- Fixed contact of a 20 A, 690 V switch pole: leads current from a wire's terminal to a silver contact tip.
- Datum: the tip's centre, in the mid-plane of the part's upright portion; x toward the terminal, y toward the front.
- Tip: a rivet with a 2 mm shank and a 4 mm head. Some poles need it on one face, some on the other.
- Terminal: an M3.5 x 0.6 screw with a captive clamp, driven from the front. Its axis is at x = 27.5, 8 mm to the side of the mid-plane. The wire's seat is at y = 0, facing front.
- Housing: floor at y = -7.9, roof at y = 8.1. A wall from x = 21 to 23 stands up to y = 2 and must be passed over. The part drops in from the front.
- Current density: at most 3.5 A/mm².
- 30,000 a year; the screw is retightened in service.

Current, a tapped thread and a sharp bend in one piece call for ductile brass: C260 strip, 2 mm thick, blanked, bent and tapped in a progressive die, then silver plated against tarnish.

The upright blade is 15.8 mm high and fills the housing from floor to roof, so it can't tip. Beyond x = 20.9 it narrows to a neck from y = 3 to 7.9, which clears the housing's wall by 1 mm. That is the smallest section: 4.9 x 2 = 9.8 mm², or 2.0 A/mm² at 20 A.

Past the wall, a lug 8.5 mm wide bends over at an inside radius of 2 mm, one thickness, to form the wire's seat. Two millimetres of strip would hold little more than three turns of thread. A collar drawn 1.5 mm below it gives 3.5 mm, nearly six turns.

The rivet hole is a plain 2.1 mm, so the tip can be staked from either face.

The model, in FreeCAD:

```python
"""Right contact. The origin is on the tip's axis, but on the blade's face away from the terminal: the mid-plane is at z = 1."""

import math

import FreeCAD as App
import Part
from FreeCAD import Vector

PLAY = 0.2
SWITCH_W = 62
WALL = 2
LAYER = 18
SPRING_SEAT = SWITCH_W / 2 - WALL
CONTACT_T = 2
CONTACT_H = LAYER - WALL - PLAY
TIP_Y = 8
TIP_EDGE = 3.5
RIVET_HOLE = 2.1
TERMINAL_OFFSET, TERMINAL_W, TERMINAL_END, NECK_RISE = 8, 8.5, 4.9, 3
TERMINAL_M = 3.5
COLLAR_H = 1.5
CELL_L = 9
TERMINAL_Y = (SWITCH_W + CELL_L) / 2


def terminal_seat(hand):
    """The centre of the face under the wire, on a fixed contact; hand is 1 or -1."""
    return Vector(hand * (TERMINAL_Y - TIP_Y), 0, CONTACT_T / 2 + TERMINAL_OFFSET)


def blade_outline():
    """The corners (x, y, radius) of a fixed contact's blade, from one end of its bend round to the other; the tip is at the origin."""
    near, far = (TERMINAL_Y - TIP_Y + side * TERMINAL_W / 2 for side in (-1, 1))
    half, heel = CONTACT_H / 2, SPRING_SEAT - TIP_Y - 0.1
    return [(far, CONTACT_T), (far, half, 1), (-TIP_EDGE, half, 1), (-TIP_EDGE, -half, 1), (heel, -half, 1), (heel, NECK_RISE, 0.9),
            (near, NECK_RISE, 0.9), (near, CONTACT_T)]


t, seat = CONTACT_T, terminal_seat(1)

# Blade
points = [Vector(corner[0], corner[1], 0) for corner in blade_outline()]
blade = Part.Face(Part.makePolygon(points + points[:1])).extrude(Vector(0, 0, t))
for x, y, radius in (corner for corner in blade_outline() if len(corner) == 3):
    middle = Vector(x, y, t / 2)
    blade = blade.makeFillet(radius, [e for e in blade.Edges if (e.CenterOfMass - middle).Length < 1e-4])
blade = blade.cut(Part.makeCylinder(RIVET_HOLE / 2, t))

# Bend and terminal, drawn across the blade
side = seat.x - TERMINAL_W / 2
top = seat.z + TERMINAL_END
outer, inner = (
    [Vector(side, t - r * math.cos(a), 2 * t - r * math.sin(a)) for a in (math.pi / 2, math.pi / 4, 0)]
    for r in (2 * t, t)
)
profile = Part.Wire([
    Part.Arc(*outer).toShape(),
    Part.makeLine(outer[2], Vector(side, -t, top)),
    Part.makeLine(Vector(side, -t, top), Vector(side, 0, top)),
    Part.makeLine(Vector(side, 0, top), inner[2]),
    Part.Arc(*reversed(inner)).toShape(),
    Part.makeLine(inner[0], outer[0]),
])
terminal = Part.Face(profile).extrude(Vector(TERMINAL_W, 0, 0))

# Collar and its hole
down = Vector(0, -1, 0)
collar = Part.makeCylinder((TERMINAL_M + t) / 2, t + COLLAR_H, seat, down)
hole = Part.makeCylinder(TERMINAL_M / 2, t + COLLAR_H, seat, down)

contact = blade.multiFuse([terminal, collar]).cut(hole).removeSplitter()

result = contact
Part.show(result)
```
